A robot's forearm rolls about its own length on a hollow spindle, through which two drive shafts and a hose pass. Positions run forward from the shoulder where the drive wheel seats.

- Drive wheel, behind 0: pilot bore 79 mm, eight M5 on 88 mm.
- Outer bearings: bore 100 mm, two rings of 20 mm from 0 forward, then a chosen 0.5 mm shim. The wheel must clamp the inner rings.
- Lip seal for a 110 mm shaft, at 70 to 78 mm.
- Forearm flange at 93 mm: twelve M6 on 123 mm and two 5 mm dowels on the same circle.
- Inside: two bearings of 90 mm outside diameter from 16 to 36 mm, to be held in place, and a seal of 95 × 10 mm from 46 mm.
- A 74 mm hub turns inside its rear end.
- Loads: 350 N m bending, 90 N m torque; 300 a year.

Bearings sit inside and outside the same length of this part, so its wall is thin and its seats must run true to each other. I turn it from 42CrMo4 in two chuckings, drill it in a jig and nickel-plate it.

The thinnest loaded section is the snap-ring groove that holds the inner bearings: 92 mm inside the 100 mm seat, a wall of 4 mm. Bending gives 350,000 × 50 / 1.39 million = 13 MPa there, which is low.

Outside, the 100 mm seat is 40.5 mm long, just the two rings and the shim. A shim chosen slightly thick makes the wheel pull the rings tight. The step up to 110 mm is both their stop and the seal's track.

In front, a flange 138 mm across and 12 mm thick lets the M6 threads run right through. Behind, the bore is 75 mm and clears the turning hub by 0.5 mm. Each M5 wheel screw carries 90 / 0.044 / 8 = 256 N.

The part in build123d (millimetres):

```python
"""Roll spindle. z runs forward along its axis; the shoulder where the drive wheel seats is at z = 58."""

import functools
import math
from collections import namedtuple
from build123d import *

FRONT = (1, 0, 0)
LEFT = (0, 1, 0)
UP = (0, 0, 1)
HERE = Location()
Round = namedtuple("Round", "outside inside", defaults=[()])  # a turned shape: z, diameter, z, diameter, ... z
Ring = namedtuple("Ring", "bore outer width")  # a bearing or seal
Screws = namedtuple("Screws", "name size length grip places kind")
Cut = namedtuple("Cut", "kind name at way size depth above cored", defaults=[0, 0])  # a machined feature, entered against way
Hypoid = namedtuple("Hypoid", "outer inner bore hub circle count offset root")


def place(frame, origin, z=UP, x=None):
    return frame * Plane(origin, x_dir=x or (LEFT if abs(Vector(z).X) > 0.99 else UP if abs(Vector(z).X) > 0.01 else FRONT), z_dir=z).location


def point(frame, *xyz):
    return (frame * Pos(*xyz)).position


def heading(frame, way):
    return point(frame, *way) - frame.position


def polar(radius, angle):
    return radius * math.cos(math.radians(angle)), radius * math.sin(math.radians(angle))


def circle_of(diameter, count, z, first=0):
    return [(*polar(diameter / 2, first + 360 * k / count), z) for k in range(count)]


def screws(name, size, length, grip, frames, way, spots, kind="ISO4762"):
    frames = frames if isinstance(frames, list) else [frames]
    return Screws(name, size, length, grip, [place(frame, spot, way) for frame in frames for spot in spots], kind)


def seen_from(frame, pattern, drop, only):
    return [(point(at, 0, 0, -drop), heading(at, UP)) for at in (frame.inverse() * p for p in pattern.places[:only])]


def tapped(pattern, frame, through=0, only=None):
    pitch = PITCH[pattern.size]
    depth = through + 2 * pitch if through else pattern.length - pattern.grip + 1.6 * pitch
    return [Cut("tap", pattern.name, at, way, pattern.size, depth) for at, way in seen_from(frame, pattern, pattern.grip, only)]


def dowelled(pins, frame, side):
    return [Cut("ream", "Dowel", point(at, 0, 0, DOWEL_LENGTH / 2), heading(at, UP) * side, DOWEL, DOWEL_LENGTH / 2 + 0.5) for at in (frame.inverse() * p for p in pins)]


def snap_groove(bearing, at, way):
    """The groove in front of a bearing whose face is at this place."""
    return Cut("groove", "Snap ring", Vector(at) + Vector(way) * SNAP_RING[0], way, bearing.outer + 2 * SNAP_RING[2], SNAP_RING[0])


PITCH = {3: 0.5, 4: 0.7, 5: 0.8, 6: 1, 8: 1.25, 10: 1.5, 12: 1.75, 16: 2, 20: 1.5, 36: 1.5}
TAP_DRILL = {3: 2.5, 4: 3.3, 5: 4.2, 6: 5, 8: 6.8, 10: 8.5, 12: 10.2, 16: 14, 20: 18.5, 36: 34.5}
DOWEL, DOWEL_LENGTH = 5, 12  # ISO 2338
LEAD_IN = 0.5
TIGHT = 0.02
LOCATE = 0.01
SHIM = 0.5
SNAP_RING = (2, 3.4, 1)  # width, radial height, depth of its groove
CUTTER_RADIUS = 10
DRILL_POINT = 140
PLATE = 20
SHOULDER_X = 105
SHOULDER_Z = 425
UPPER_ARM = 840
ELBOW_OFFSET = 145
FOREARM = 1340
LEAN, DIP, BEND = 32, 39, 42  # upper arm back, forearm down, flange down
BASE = Pos(0, 0, PLATE) * Rot(0, 0, 180)
ARM = place(BASE, (SHOULDER_X, 0, SHOULDER_Z), LEFT, UP) * Rot(0, 0, -LEAN)  # x along the arm, z to the left
ELBOW = Pos(point(ARM, UPPER_ARM, 0, 0)) * Rot(0, 0, 180) * Rot(0, DIP, 0)
FORE = ELBOW * Pos(0, 0, ELBOW_OFFSET)
WRIST = FORE * Pos(FOREARM, 0, 0)
HAND = WRIST * Rot(0, BEND, 0)
ROLL_AXIS, WRIST_AXIS, FLANGE_AXIS = (place(frame, (0, 0, 0), FRONT) for frame in (FORE, WRIST, HAND))  # z forward, x to the left
LARGE_HYPOID = Hypoid(124, 98, 79, 110, 88, 8, 31, 7)
WHEEL_WEB = 6
ROLL_BEARING, ROLL_SEAL = Ring(100, 140, 20), Ring(110, 130, 8)
HUB_SEAL = Ring(68, 95, 10)
ROLL_BACK, BEND_BACK, FLANGE_BACK, ROOT_X = 58, 2, -46, 151
WHEELS_AT = [ROLL_AXIS * Pos(0, 0, ROLL_BACK) * Rot(180, 0, 0), ROLL_AXIS * Pos(0, 0, BEND_BACK), ROLL_AXIS * Pos(0, 0, FLANGE_BACK)]
BEND_BEARING = Ring(70, 90, 10)
BEND_BEARING_Z = 74
BEND_SHOULDER = 74
HUB_NUT_Z = BEND_BEARING_Z + 2 * BEND_BEARING.width
HUB_SEAL_Z = 104
ROLL_SPINDLE = Round((ROLL_BACK - 4, LARGE_HYPOID.bore - LOCATE, ROLL_BACK, ROLL_BEARING.bore + TIGHT, ROLL_BACK + 2 * ROLL_BEARING.width + SHIM, ROLL_SEAL.bore, 139, 138, ROOT_X),
                     (ROLL_BACK - 4, BEND_SHOULDER + 1, BEND_BEARING_Z - 2, BEND_BEARING.outer - 5, BEND_BEARING_Z, BEND_BEARING.outer - TIGHT, HUB_SEAL_Z, HUB_SEAL.outer, HUB_SEAL_Z + HUB_SEAL.width + 1, HUB_SEAL.outer + 2, ROOT_X))
ROLL_WHEEL_SCREWS, BEND_HUB_SCREWS, FLANGE_HUB_SCREWS = (screws(name + " screw", 5, 14, WHEEL_WEB, at, UP, circle_of(LARGE_HYPOID.circle, LARGE_HYPOID.count, WHEEL_WEB, 22.5))
                                                         for name, at in zip(("Roll wheel", "Bend hub", "Flange hub"), WHEELS_AT))
FLANGE_THICKNESS = 12
ROOT_SCREWS = screws("Forearm root screw", 6, 20, FLANGE_THICKNESS, ROLL_AXIS, UP, circle_of(123, 12, ROOT_X + FLANGE_THICKNESS, 15))
ROOT_DOWELS = [ROLL_AXIS * Pos(*polar(61.5, a), ROOT_X - DOWEL_LENGTH / 2) for a in (30, 180)]
SPINDLE_GROOVE = snap_groove(BEND_BEARING, (0, 0, HUB_NUT_Z), UP)
SPINDLE_HOLES = tapped(ROLL_WHEEL_SCREWS, ROLL_AXIS) + tapped(ROOT_SCREWS, ROLL_AXIS, FLANGE_THICKNESS) + dowelled(ROOT_DOWELS, ROLL_AXIS, 1)


def polygon(points, plane=Plane.XY):
    return plane.location * Face(Wire.make_polygon([Vector(*p) for p in points]))


def side_profile(steps, outward):
    """(radius, z) along the outside or the bore of a turned shape, with a lead-in on each corner that stands out."""
    zs, radii, points = steps[::2], [d / 2 for d in steps[1::2]], []
    for k, r in enumerate(radii):
        for z, beside, way in ((zs[k], k - 1, 1), (zs[k + 1], k + 1, -1)):
            rise = (r - radii[beside]) * outward if 0 <= beside < len(radii) else r
            broken = rise >= 2 * LEAD_IN and zs[k + 1] - zs[k] > 2 * LEAD_IN
            points += [(r - outward * LEAD_IN, z), (r, z + way * LEAD_IN)][::way] if broken else [(r, z)]
    return points


def half_section(shape, outside=None):
    floor = shape.inside[0] if shape.inside else shape.outside[-1]
    bore = side_profile(shape.inside, -1)
    if floor > shape.outside[0]:
        bore = [(0, shape.outside[0]), (0, floor)] + [(r, floor) for r, _ in bore[1:2]] + bore[2:]
    return polygon((outside or side_profile(shape.outside, 1)) + bore[::-1], Plane.XZ)


@functools.cache
def cutter(kind, size, depth, above):
    """The room that a machined feature takes, with its mouth on z = 0."""
    with BuildPart() as room:
        if isinstance(size, tuple):
            with BuildSketch(Plane.XY.offset(-depth)):
                if kind == "skim":
                    Rectangle(*size)
                else:
                    RectangleRounded(*size[:2], size[2] if kind == "window" else CUTTER_RADIUS)
            extrude(amount=depth + above + 0.2)
        else:
            r, top = size / 2, above + 0.2 * (kind != "groove")
            wall = [(r + LEAD_IN + 0.2, 0.2), (r, -LEAD_IN), (r, -depth)] if kind == "seat" else [(r, top), (r, -depth)]
            if kind in ("tap", "ream"):
                core, deeper = pilot_hole(kind, size)
                wall += [(core / 2, -depth), (core / 2, -depth - deeper)]
            tip = wall[-1][0] / math.tan(math.radians(DRILL_POINT / 2)) if kind in ("tap", "ream", "drill") else 0
            revolve(polygon([(0, wall[0][1]), *wall, (0, wall[-1][1] - tip)], Plane.XZ), Axis.Z)
    return room.part


def pilot_hole(kind, size):
    """The drill under a tap or reamer, and how much deeper it goes."""
    return (TAP_DRILL[size], 2 * PITCH[size]) if kind == "tap" else (size - (0.2 if size <= 13 else 0.25), 0.5)


def room_of(cut):
    return place(HERE, cut.at, cut.way) * cutter(cut.kind, cut.size, cut.depth, cut.above)


def machine(cuts):
    """Takes the faces and bores one by one, then each kind of hole, out of the part that is being built."""
    holes = ("spot", "drill", "tap", "ream")
    for batch in [[c] for c in cuts if c.kind not in holes] + [[c for c in cuts if c.kind == kind] for kind in holes]:
        if batch:
            add([room_of(c) for c in batch], mode=Mode.SUBTRACT)


shape = ROLL_SPINDLE
holes = [SPINDLE_GROOVE, *SPINDLE_HOLES]

with BuildPart() as piece:
    revolve(half_section(shape), Axis.Z)
    machine(holes)

result = piece.part
```
